- Last gear of a robot vacuum's side brush drive. It turns an upright spindle that must also slide 10 mm up and down through it.
- Spindle: stainless hexagon bar, 5 mm across flats.
- Datum: the thrust face in the gear case on which the gear rests.
- Above: the lid's inner face at 4.52 mm, with a 9.85 mm hole that ends at 6.12 mm. The spindle's cap comes to rest at 6.12 mm.
- Below: a bore 10 mm wide at the mouth, narrowing slightly, with a felt ring from 6.3 mm down.
- Driven by a 48-tooth wheel, module 0.6, 20°, shift −0.3, 21.6 mm away, lying from 0.12 to 4.12 mm.
- 200 rpm, 0.03 N m, 0.12 N m when jammed.
- Fine dust can creep in along the spindle. 300,000 a year.

At 21.6 mm from a 48-tooth wheel of module 0.6, this gear has 24 teeth. It takes a shift of +0.3 to match the wheel's −0.3. The teeth are 4 mm wide, as the wheel is.

The spindle slides while it turns, so I choose acetal, which runs dry on stainless steel, and injection mould it. The hexagon goes right through at 5.2 mm across flats: 0.1 mm of play on each side lets the spindle drop freely and still drives it.

A 9.6 mm hub guides the gear in both bores. It reaches 4.5 mm below the teeth and up to the lid's outer face, where the spindle's cap lands on it. Its length of 10.5 mm also keeps the spindle upright, and at the hexagon's corners 1.8 mm of wall is left.

When the brush jams, the teeth see 0.12 / 0.0072 = 17 N, or about 20 MPa with a form factor of 0.35.

CAD program (CadQuery, mm):

```python
"""Spindle gear. z is the height above the floor under the robot: the case's thrust face, the brief's datum, lies at z = 62.88, and the gear is drawn 0.12 above it."""

from math import acos, cos, degrees, pi, radians, sin, sqrt, tan
import cadquery as cq


def polar(length, angle):
    return length * cos(radians(angle)), length * sin(radians(angle))


THIN = 1.6
FINE = 0.6
OUTPUT = 24
SHIFT = 0.3
FACE, PINION_FACE, GAP = 3.5, 4.4, 0.4
SIDE_FLOOR = 53
SIDE_RIM = 67.4
SPINDLE_HEX = 5
SIDE_LAYER = SIDE_FLOOR + THIN + 0.6


def toothed(plane, module, teeth, shift=0):
    """Involute teeth of 20 degrees with backlash; one points along +u."""
    pitch, pressure = module * teeth / 2, radians(20)
    base, tip, root = pitch * cos(pressure), pitch + module * (0.9 + shift), pitch - module * (1.2 - shift)
    involute = lambda a: tan(a) - a
    half = lambda r: degrees((pi / 2 + 2 * shift * tan(pressure) - 0.1) / teeth + involute(pressure) - involute(acos(min(base / r, 1))))
    radii = (root, (root + tip) / 2 + 0.2 * module, tip)
    profile = plane.moveTo(*polar(root, -half(root)))
    for k in range(teeth):
        middle = 360 * k / teeth
        up, down = [polar(r, middle - half(r)) for r in radii], [polar(r, middle + half(r)) for r in radii[::-1]]
        profile = (
            profile.threePointArc(up[1], up[2])
            .lineTo(*down[0])
            .threePointArc(down[1], down[2])
            .lineTo(*polar(root, middle + 360 / teeth - half(root)))
        )
    return profile.close()


low = SIDE_LAYER + 2 * (FACE + GAP)
bottom, top = low - 4.5, SIDE_RIM + THIN

gear = toothed(cq.Workplane("XY", origin=(0, 0, low)), FINE, OUTPUT, SHIFT).extrude(PINION_FACE - GAP)
spindle = cq.Workplane("XY", origin=(0, 0, bottom)).circle(9.6 / 2).extrude(top - bottom)
socket = (
    cq.Workplane("XY", origin=(0, 0, bottom))
    .polygon(6, 2 * (SPINDLE_HEX + 0.2) / sqrt(3))
    .extrude(top - bottom)
)

result = gear.union(spindle).cut(socket)
```
